Air for a plastic welder comes from a small fan wheel, which you are asked to design. It has to move 250 l/min against about 37 mbar at 24,000 rpm. It turns clockwise seen from the motor.

Measure forward from the floor of its chamber. The motor's shaft comes through the floor. Its shoulder, 6 mm across, is at 2 mm. From there it is 5 mm across, with a flat 2 mm from the axis, up to 13.5 mm; an M4 thread for a nut follows, up to 20 mm. Air enters through four 11 mm holes in the floor, centred 15 mm from the axis. The chamber is 76 mm across, with a flat land on one side that comes within 35.7 mm of the axis. Air leaves forward, round the wheel's rim, and fixed vanes begin 20 mm from the floor.

The motor gives 0.025 N m, and 0.1 at peak. The air has cooled the motor and is warm but not hot. Build rate: 2,000 wheels a year.

Pressure at this size needs rim speed, so the wheel is 68 mm across: 24,000 rpm gives 85 m/s. It clears the chamber's land by 1.7 mm.

Nine blades stand on a 2 mm disc and face the inlet holes, with 1 mm left to the floor. They start 14 mm from the axis, where the air comes in, and curve back 35 degrees toward the rim. The disc closes the front, so air has to pass the blades before it can leave round the rim.

Nine curved blades would take long to mill. With one side open they draw straight out of a two-part mould without slides. They get thinner toward their free edge for that, and their roots are rounded by 0.6 mm.

PA6 with 30 % glass is light and stiff. Spinning stress in a plain disc is of the order of 1,360 kg/m³ x (85 m/s)² = 10 MPa. The roots of the blades bear more, because the blades lean back and are flung outward. Near the rim this loads each millimetre of a blade's length with 2.9 N, 5.2 mm above the disc, and the root is 1.66 mm thick: 6 x 2.9 x 5.2 / 1.66² = 33 MPa. That is a third of the 100 MPa or so that the material keeps when it has taken up moisture, so it holds.

The hub has a D-shaped bore, which takes the torque. Right on the shoulder it would find hardly any hold: the bore's lead-in opens to 5.84 mm and the shoulder is 6 mm across, which leaves a ring 0.08 mm wide, or 1.5 mm², that the nut would crush. So the hub begins 3 mm from the floor, and a steel M5 washer, 10 mm across and 1 mm thick, goes between it and the shoulder. Washer and hub are 12 mm long together on an 11.5 mm seat, so the nut presses the wheel against the washer, and the washer against the shoulder. The other end needs a washer too. The lead-in is as wide there and the nut is 7 mm across, which leaves 11.7 mm². Tightened to 1 N m, the nut presses with about 1.25 kN, or 107 MPa, which is more than the damp plastic bears. A steel M4 washer under the nut, 9 mm across and 0.8 mm thick, brings this down to 34 MPa. The nut, 5 mm high, then ends 19.8 mm from the floor, still on its thread. At the other end the hub is 9.2 mm across and bears on its washer with 39.7 mm², or 31 MPa. That washer bears on the shoulder with 6.2 mm², or 200 MPa, which steel takes.

The part in CadQuery (millimetres):

```python
"""Impeller. x runs forward along the shaft; the chamber's floor is at x = 10."""

import math
import cadquery as cq

ROOT_R = 0.6
RING_FLOOR = 10
RING_END_X = 24
IMPELLER_X = (RING_FLOOR + 1, RING_END_X)
IMPELLER_D = 68
IMPELLER_BLADES = 9


def spread(count, first=0):
    return [first + 360 * k / count for k in range(count)]


def across(x):
    """Workplane at x, with y and z as its axes."""
    return cq.Workplane("YZ", origin=(x, 0, 0))


def flatted_bore(span, d, flat):
    """A bore with a flat toward +y and a lead-in at both ends."""
    half = math.sqrt((d / 2) ** 2 - flat**2)
    bore = (
        across(span[0])
        .moveTo(flat, half)
        .threePointArc((-d / 2, 0), (flat, -half))
        .close()
        .extrude(span[1] - span[0])
    )
    depth = 0.4 / math.tan(math.radians(15))
    for x, way in zip(span, (1, -1)):
        lead_in = cq.Solid.makeCone(d / 2 + 0.4, d / 2, depth, cq.Vector(x, 0, 0), cq.Vector(way, 0, 0))
        bore = bore.union(cq.Workplane(obj=lead_in))
    return bore


rear, front = IMPELLER_X
hub = rear + 2  # a steel M5 washer, 1 mm thick, lies between the shaft's shoulder and the hub


def blade(x, t, back):
    low, high = [
        [
            (r * math.cos(math.radians(a) + side * t / r), r * math.sin(math.radians(a) + side * t / r))
            for r, a in ((14 + back, 0), (25, -22), (IMPELLER_D / 2 - 0.8 - back, -35))
        ]
        for side in (-0.7, 0.7)
    ]
    return (
        across(x)
        .moveTo(*low[0])
        .threePointArc(low[1], low[2])
        .lineTo(*high[2])
        .threePointArc(high[1], high[0])
        .close()
        .val()
    )


impeller = (
    cq.Workplane("XZ")
    .polyline(
        [
            (hub, 0),
            (hub, 9.2 / 2),
            (front - 2, 9.6 / 2),
            (front - 2, IMPELLER_D / 2),
            (front, IMPELLER_D / 2),
            (front, 0),
        ]
    )
    .close()
    .revolve(360, (0, 0, 0), (1, 0, 0))
    .edges(cq.selectors.RadiusNthSelector(1))
    .fillet(1)
)

vane = cq.Workplane(obj=cq.Solid.makeLoft([blade(front - 2, 1.6, 0), blade(rear, 1.1, 0.15)], True))
for angle in spread(IMPELLER_BLADES):
    impeller = impeller.union(vane.rotate((0, 0, 0), (1, 0, 0), angle))

# The roots of the blades, on the face of the disc
impeller = (
    impeller.edges()
    .filter(lambda e: abs(e.Center().x - (front - 2)) < 1e-3 and math.hypot(e.Center().y, e.Center().z) > 10)
    .fillet(ROOT_R)
)

result = impeller.cut(flatted_bore((hub, front), 5.04, 2.02))
```
